- Closes the round opening in a painting robot's lower arm, through which fitters reach the screws that hold the arm on.
- Opening: 258 mm in diameter, in a flat aluminium face. Datum: its centre.
- Round it the face has a groove from 264 to 272 mm in diameter, 2.3 mm deep, with a 3 mm O-ring.
- The face is flat out to 344 mm and can be tapped outside the groove, through a wall 12 mm thick with the purged room behind it.
- Inside is purge air at 25 mbar above the booth; outside are paint mist and solvent wash-down. The joint must reach IP66.
- It comes off for service, by hand, with common tools.
- 300 a year.

A flat disc is enough, since the groove is already in the arm. I make it 330 mm in diameter, inside the 344 mm flat, so no edge overhangs.

The air pushes with only π·0.132²·2,500 = 137 N. Thickness is needed to keep the O-ring pressed between screws. With 5 mm of aluminium and six M6 screws on a 286 mm circle, the screws stand 143 mm apart. They lie outside the groove, but their threads go right through the arm's 12 mm wall into the purged room, and so past the O-ring. The screws therefore go in with medium threadlocker, which seals the threads and still yields to a hand tool; it is renewed each time the cover comes off. The O-ring is squeezed by 0.7 mm, or 23 %, which leaves room for a slightly bowed sheet.

The disc is laser-cut from 5052-H32 with all its holes in one setting. A cast lid would need a pattern and a milled face for the same job. After cutting, the edges are chamfered by 0.4 mm or tumbled for the fitter's hands; the program draws them sharp. The cover is painted against solvent.

The part in FreeCAD (millimetres):

```python
"""Hub cover."""

import math

import FreeCAD as App
import Part
from FreeCAD import Vector

CLEAR = {3: 3.4, 4: 4.5, 5: 5.5, 6: 6.6, 8: 9, 10: 11, 12: 13.5, 16: 17.5}


def sin(degrees):
    return math.sin(math.radians(degrees))


def cos(degrees):
    return math.cos(math.radians(degrees))


def polar(r, angle):
    return r * cos(angle), r * sin(angle)


def circle(r, count, start=0):
    return [polar(r, start + 360 * k / count) for k in range(count)]


HUB_COVER_R = 165
HUB_COVER_T = 5
HUB_SCREWS = circle(143, 6)

cover = Part.makeCylinder(HUB_COVER_R, HUB_COVER_T)
drills = [Part.makeCylinder(CLEAR[6] / 2, HUB_COVER_T + 1, Vector(x, y, -0.5)) for x, y in HUB_SCREWS]

result = cover.cut(drills)
Part.show(result)
```
